This body carries tooling of up to 30 kg along a rail 14 mm wide, and takes 300 N up, down or sideways; 5,000 a year. From a bore's axis the rail's top is 17 mm up and its middle 4.5 mm to the rear, and on each flank lies a plastic sliding element, reaching 1.3 mm outside the flank, from 12.7 to 19.2 mm high and 2.7 mm in over the rail's top; the front one rests on a 3.2 mm wide wedge, set from above by two M2.5 screws 50 mm apart. A plastic band guide hangs under the body's front on two 2.5 mm grooved pins, pressed in 32 mm apart and 10.5 mm in front of the axis. A steel driver's head, 7 mm long, comes up 11 mm in front of the axis to a height of 14 mm with up to 150 N of thrust, the tooling needs 5 mm pin holes and M4 threads in turn at a 10 mm pitch over the rail, and each end takes a wiper and plate on two M2 screws, within 65 mm overall length including 4 mm at each end.

The section that wraps the rail is the same along the whole length, so it is extruded in 6061 and sawn to 57 mm. Only the ends, notch, recesses and holes are machined, and it is then anodised.

It is 30 mm wide and its top is 24 mm above the axis, which leaves 6.5 mm of roof over the rail for the M4 threads. The rear wall is only 1.8 mm thick beside its element, so its root has an R2 fillet.

The wedge lies on a 20° ramp. The ledge below it so thickens toward its root, where a side load bends it most. I estimate 130 MPa there at 300 N, to be tested.

The driver's notch is 6.98 mm wide for the 7 mm head. That press fit takes thrust and twist, and a single M3 screw from above only holds the head up. Round reliefs in the notch's corners let the head seat fully against its end.

CAD program (build123d, mm):

```python
"""Slide."""

from math import radians, tan
from build123d import *

ENDS = (-1, 1)
PITCH = {2: 0.4, 2.5: 0.45, 3: 0.5, 4: 0.7, 5: 0.8}
CORE = {2: 1.6, 2.5: 2.05, 3: 2.5, 4: 3.3, 5: 4.2}
CLOSE_M3 = 3.2
LEAD_IN, REAM_STOCK, REAM_ROOM = 0.3, 0.2, 0.6
SHOULDER = 9
CORNER_R = 0.4
RAIL_Y = 4.5
RAIL_W = 14
RAIL_TOP = 17
DRIVER_L = 7
DRIVER_Y = -11
HEAD_TOP = 14
HEAD_REAR = -8.2
HEAD_TIGHT = 0.02
SLIDE_L, SLIDE_W, SLIDE_BOTTOM, SLIDE_TOP, SLIDE_CHAMFER = 65, 30, 11.5, 24, 0.7
PLATE_T, WIPER_T, RAIL_GAP = 2.5, 1.5, 0.5
BODY_L = SLIDE_L - 2 * (PLATE_T + WIPER_T)
ELEMENT_T = 1.3
ELEMENT_BOTTOM = 12.7
ELEMENT_TOP = 19.2
WING_W = 2.7
ELEMENT_ROOM = 0.4
SEAT_BOTTOM = 12.5
HOOK_R = 2  # at the root of the slide's rear wall, and on the element's corner that lies in it
GIB_W = 3.2
GIB_H = 2.8
GIB_LAND = ELEMENT_BOTTOM - SEAT_BOTTOM
GIB_SLOPE, GIB_ROOM, GIB_ROOT_R = 20, 0.65, 1  # the ramp that it lies on, and its groove
GIB_HOLES = [(side * 25, -6.3) for side in ENDS]
GIB_SCREW = 2.5
GIB_THREAD, GIB_DRILLED = 10.5, 11.2  # these holes end in the ramp
GIB_RIB_W, GIB_RIB_H = 4, 1  # under the gib, behind the band guide
GIB_Y = RAIL_Y - RAIL_W / 2 - RAIL_GAP  # its toe
RECESS_W, RECESS_DEPTH, REAR_RECESS_Y, REAR_RECESS_DEPTH = 8, 3.5, 13, 2.5
NOTCH_W, NOTCH_RELIEF = DRIVER_L - HEAD_TIGHT, 2  # corner reliefs
HOLE_PITCH, CENTRING_D, CENTRING_DEPTH, LOAD_THREAD = 10, 5, 3, 4  # 5 H7 for centring pins, and M4 for load screws that reach 6 deep
CENTRING_HOLES = [(k * HOLE_PITCH, RAIL_Y) for k in (-1.5, 0.5)]
LOAD_HOLES = [(-x, y) for x, y in CENTRING_HOLES]
SMALL_HOLES, SMALL_THREAD, SMALL_DEPTH = [(x, -9) for x in (-22.5, 7)], 3, 6
PIN_HOLES = [(side * 16, -10.5) for side in ENDS]
PIN_D = 2.5
END_HOLES = [(RAIL_Y + side * 6.5, 21) for side in ENDS]
END_SCREW = 2
END_THREAD = 4.8


def both_sides(half, middle=0):
    """A symmetric outline from its rear half, listed from the bottom up."""
    return [(middle + y, z) for y, z in half] + [(middle - y, z) for y, z in reversed(half)]


def across(x, side):
    """The plane across the stroke at x, facing +X or -X."""
    return Plane((x, 0, 0), x_dir=(0, 1, 0), z_dir=(side, 0, 0))


def on_end(x, side, points):
    """Places at the points (y, z) of an end face that looks toward +X or -X."""
    return [across(x, side).location * Pos(y, side * z) for y, z in points]


def drill_depth(thread, depth):
    return depth + 3 * PITCH[thread]


def tapped_hole(thread, depth, drilled=None):
    """A blind tapped hole with a chamfered mouth, at the current locations."""
    CounterSinkHole(thread / 2, thread / 2 + LEAD_IN, depth, 90)
    Hole(CORE[thread] / 2, drilled or drill_depth(thread, depth))


def reamed_hole(d, depth):
    """A blind reamed hole with a chamfered mouth, drilled a little deeper, at the current locations."""
    CounterSinkHole(d / 2, d / 2 + LEAD_IN, depth, 90)
    Hole((d - REAM_STOCK) / 2, depth + REAM_ROOM)


def nearest(corners, *points):
    return [corners.sort_by_distance(point)[0] for point in points]


def slide_outline(opening):
    """The outside that slide, wipers and end plates share, less their opening for the rail (its rear half)."""
    with BuildSketch() as outline:
        with Locations((0, SLIDE_BOTTOM)):
            Rectangle(SLIDE_W, SLIDE_TOP - SLIDE_BOTTOM, align=(Align.CENTER, Align.MIN))
        chamfer(outline.vertices().group_by(Axis.Y)[-1], SLIDE_CHAMFER)
        Polygon(*both_sides(opening, RAIL_Y), align=None, mode=Mode.SUBTRACT)
    return outline.sketch


def on_gib_ramp(run):
    """The point of the gib's ramp that lies so far in front of its toe."""
    return -run, run * tan(radians(GIB_SLOPE)) - GIB_LAND


def slide_section():
    """A pocket on each side of the rail. The rear sliding element sits on a 45 degree seat, and the front one on the gib.
    The gib lies on a ramp, so that the ledge under it thickens toward its root."""
    mouth, back, wing = RAIL_W / 2 + RAIL_GAP, RAIL_W / 2 + ELEMENT_T + ELEMENT_ROOM, RAIL_W / 2 - WING_W - ELEMENT_ROOM
    outline = slide_outline([(mouth, SHOULDER), (mouth, SEAT_BOTTOM), (back, SEAT_BOTTOM + back - mouth), (back, ELEMENT_TOP), (wing, ELEMENT_TOP), (wing, RAIL_TOP + RAIL_GAP)])
    root, roof = on_gib_ramp(GIB_W + GIB_ROOM), GIB_H + GIB_ROOM
    with BuildSketch() as groove:
        Polygon(on_gib_ramp(0), (0, roof), (root[0], roof), root, align=None)
        fillet(nearest(groove.vertices(), root), GIB_ROOT_R)
        fillet(nearest(groove.vertices(), (root[0], roof)), CORNER_R)
    with BuildSketch() as section:
        add(outline)
        fillet(nearest(section.vertices(), (RAIL_Y + back, ELEMENT_TOP)), HOOK_R)
        with Locations((RAIL_Y - mouth, SLIDE_BOTTOM)):
            Polygon((0, 0), (-GIB_RIB_W - GIB_RIB_H, 0), (-GIB_RIB_W, -GIB_RIB_H), (0, -GIB_RIB_H), align=None)
        with Locations((GIB_Y, SEAT_BOTTOM)):
            add(groove.sketch, mode=Mode.SUBTRACT)
    return section.sketch


section = Plane.YZ * slide_section()
top = Plane.XY.offset(SLIDE_TOP)
with BuildPart() as slide:
    extrude(section, BODY_L / 2, both=True)
    for y, side, depth in ((DRIVER_Y, -1, RECESS_DEPTH), (REAR_RECESS_Y, 1, REAR_RECESS_DEPTH)):
        with BuildSketch(top):
            with Locations((0, y + side * RECESS_W / 2)):
                SlotCenterToCenter(RECESS_W, RECESS_W, rotation=90)
        extrude(amount=-depth, mode=Mode.SUBTRACT)
    with BuildSketch(Plane.XY.offset(HEAD_TOP)):  # the driver's head is pressed into this notch, against its end
        with Locations((0, HEAD_REAR)):
            Rectangle(NOTCH_W, SLIDE_W, align=(Align.CENTER, Align.MAX))
        with Locations(*both_sides([((NOTCH_W - NOTCH_RELIEF) / 2, HEAD_REAR)])):
            Circle(NOTCH_RELIEF / 2)
    extrude(amount=SLIDE_BOTTOM - GIB_RIB_H - HEAD_TOP, mode=Mode.SUBTRACT)
    with BuildSketch(Plane.XZ.offset(-HEAD_REAR)):
        Polygon(*both_sides([(NOTCH_W / 2 + LEAD_IN, SLIDE_BOTTOM), (NOTCH_W / 2, SLIDE_BOTTOM + LEAD_IN)]), align=None)
    extrude(amount=SLIDE_W, mode=Mode.SUBTRACT)
    with Locations(top):
        with Locations((0, DRIVER_Y)):
            Hole(CLOSE_M3 / 2)
        with Locations(*CENTRING_HOLES):
            reamed_hole(CENTRING_D, CENTRING_DEPTH)
        with Locations(*LOAD_HOLES):
            CounterSinkHole(LOAD_THREAD / 2, CENTRING_D / 2, None, 90)
        with Locations(*SMALL_HOLES):
            tapped_hole(SMALL_THREAD, SMALL_DEPTH)
        with Locations(*GIB_HOLES):
            Hole(GIB_SCREW / 2, GIB_THREAD)
            Hole(CORE[GIB_SCREW] / 2, GIB_DRILLED)
        with Locations(*PIN_HOLES):
            CounterSinkHole(PIN_D / 2, PIN_D / 2 + LEAD_IN, None, 90)
    with Locations(*on_end(-BODY_L / 2, -1, END_HOLES), *on_end(BODY_L / 2, 1, END_HOLES)):
        tapped_hole(END_SCREW, END_THREAD)

result = slide.part
```
